Each foot of a toy robot rolls on one driven wheel, overhung from a small plastic gearbox. This axle joins wheel and last gear.

Distances run along the axle from the wheel's mid-plane.
- Wheel hub: -4 to 4.8 mm, bore 1.95 mm.
- Gearbox bearings: 3.12 mm bore from 5 to 6.9 mm, and 2.12 mm bore from 15 to 18.7 mm.
- Output gear: 7 to 10 mm, bore 1.95 mm.
- Hub and gear are pressed on from opposite ends and need a definite stop. The gearbox is closed before the wheel goes on, so the far end must be within reach of a support.
- Load: 100 N across the wheel when a child leans on the robot; drive torque up to 0.032 N m.
- It must not bend for good. 200,000 a year, indoors.

Bending governs; the torque causes only 20 MPa. With the load 6 mm outside the first bearing, the moment is about 540 N mm where the shaft meets the gear, and a 2 mm shaft sees 540 / 0.785 = 690 MPa. Plain soft wire would stay bent. Boron steel hardened to 32 HRC yields near 900 MPa, so 2 mm is enough and suits the bores of hub and gear.

A collar 3 mm across runs from 4.8 to 7 mm. It is the main journal, and its two faces are the stops for hub and gear. Heading forms it from wire in one blow, with no turning and hardly any waste.

The axle is 23.5 mm long, from -4.5 to 19 mm. Its far end therefore comes through the second bearing, where an anvil can back it while the wheel is pressed on. Both ends have 0.2 mm chamfers to start the bores. The seats of hub and gear are knurled to carry the torque, and nickel plating keeps rust off.

The part in CadQuery (millimetres):

```python
"""Drive axle. Its collar is the main journal, and the shoulder that hub and gear are pressed against.
Z runs from the wheel end of the axle, which lies at -4.5 from the wheel's mid-plane."""

import cadquery as cq

GAP = 0.2
SHAFT_D = 2
CASE_Z = 5
GEAR_Z = 7
AXLE_Z, AXLE_L, COLLAR_D, PIN_END = -4.5, 23.5, 3, 0.2


def pin(length):
    return cq.Workplane("XY").circle(SHAFT_D / 2).extrude(length).faces("<Z or >Z").edges().chamfer(PIN_END)


# Knurled under hub and gear; both seats are drawn plain
collar = (
    cq.Workplane("XY", origin=(0, 0, CASE_Z - GAP - AXLE_Z))
    .circle(COLLAR_D / 2)
    .extrude(GEAR_Z - CASE_Z + GAP)
)
axle = pin(AXLE_L).union(collar)

result = axle
```
